Under a balloon probe's cabin lies an insulated box with battery and boards; the battery is kept near 10 °C while the air is at -55 °C. This part is the upper layer of the box's cover.

Origin: the probe's vertical axis.
- Below: a 4 mm layer on walls measuring 148 × 186 mm outside, with a 118 × 156 mm room within.
- Above: the cabin's flat bottom, 60 mm across and 11.5 mm over that layer. It should hold the cover down.
- Under the cabin hang a 15 mm hexagon at the centre, 3 mm deep, and a valve with a 10 mm nut at x -21, reaching 5 mm down.
- Two leads, 2.5 and 1.3 mm thick, leave the centre toward bearing 25° and must drop in from above.
- Four posts, 9 mm wide, have their inner faces at radius 91, at bearings 35°, 145°, 215° and 325°.
- It lifts out by hand after the cabin. One a year.

Heat is the main issue, so the lid fills the height there is. Light closed-cell foam, 12 mm thick in an 11.5 mm gap, is pressed down by about 0.5 mm and needs no fastener. At 0.03 W/mK the area over the room would by itself pass 0.03 × 0.0184 × 65 / 0.012 = 3 W, before the openings are counted.

Those are kept small. One rounded pocket, 19 mm wide and 40 mm long, clears both the hexagon, 17.3 mm over its corners, and the valve. A 7 mm slot runs from the centre out through the edge at 25°, so the leads are laid in from above and nothing is threaded.

The outline matches the walls. Four bites of 7 mm radius clear the posts and keep the lid from shifting. Everything is a straight cut through the sheet, so it is laser-cut.

CAD program (FreeCAD, mm):

```python
"""Box lid. The upper layer: a pocket for feedthrough and valve, and an open slot for the cabin's two leads."""

import FreeCAD as App
import Part
from FreeCAD import Vector

DECK_R = 112
CABIN_POST_BEARINGS = (35, 145, 215, 325)
POST_BACK = 91
BOX_ROOM = (118, 156)
BOX_T = 15
BOX_CORNER_R = 18
BOX_RELIEF_R = 7
BOX_LID_T = 12
LID_POCKET_W, LID_SLOT_W, LID_SLOT_BEARING = 19, 7, 25
VALVE_X = -21

ORIGIN, Z = Vector(0, 0, 0), Vector(0, 0, 1)


def box_outline(height):
    """The notches locate the box between the posts."""
    length, width = (side + 2 * BOX_T for side in BOX_ROOM)
    outline = Part.makeBox(length, width, height, Vector(-length / 2, -width / 2, 0))
    corners = [e for e in outline.Edges if abs(e.CenterOfMass.z - height / 2) < 1e-6]
    outline = outline.makeFillet(BOX_CORNER_R, corners)
    for bearing in CABIN_POST_BEARINGS:
        notch = Part.makeCylinder(BOX_RELIEF_R, height, Vector(POST_BACK + BOX_RELIEF_R / 2, 0, 0))
        outline = outline.cut(notch.rotated(ORIGIN, Z, bearing))
    return outline


part = box_outline(BOX_LID_T)

r = LID_POCKET_W / 2
pocket = Part.Wire([
    Part.LineSegment(Vector(VALVE_X, -r, 0), Vector(0, -r, 0)).toShape(),
    Part.Arc(Vector(0, -r, 0), Vector(r, 0, 0), Vector(0, r, 0)).toShape(),
    Part.LineSegment(Vector(0, r, 0), Vector(VALVE_X, r, 0)).toShape(),
    Part.Arc(Vector(VALVE_X, r, 0), Vector(VALVE_X - r, 0, 0), Vector(VALVE_X, -r, 0)).toShape(),
])
part = part.cut(Part.Face(pocket).extrude(Vector(0, 0, BOX_LID_T)))

slot = Part.makeBox(DECK_R, LID_SLOT_W, BOX_LID_T, Vector(0, -LID_SLOT_W / 2, 0))
part = part.cut(slot.rotated(ORIGIN, Z, LID_SLOT_BEARING))

result = part.removeSplitter()
Part.show(result)
```
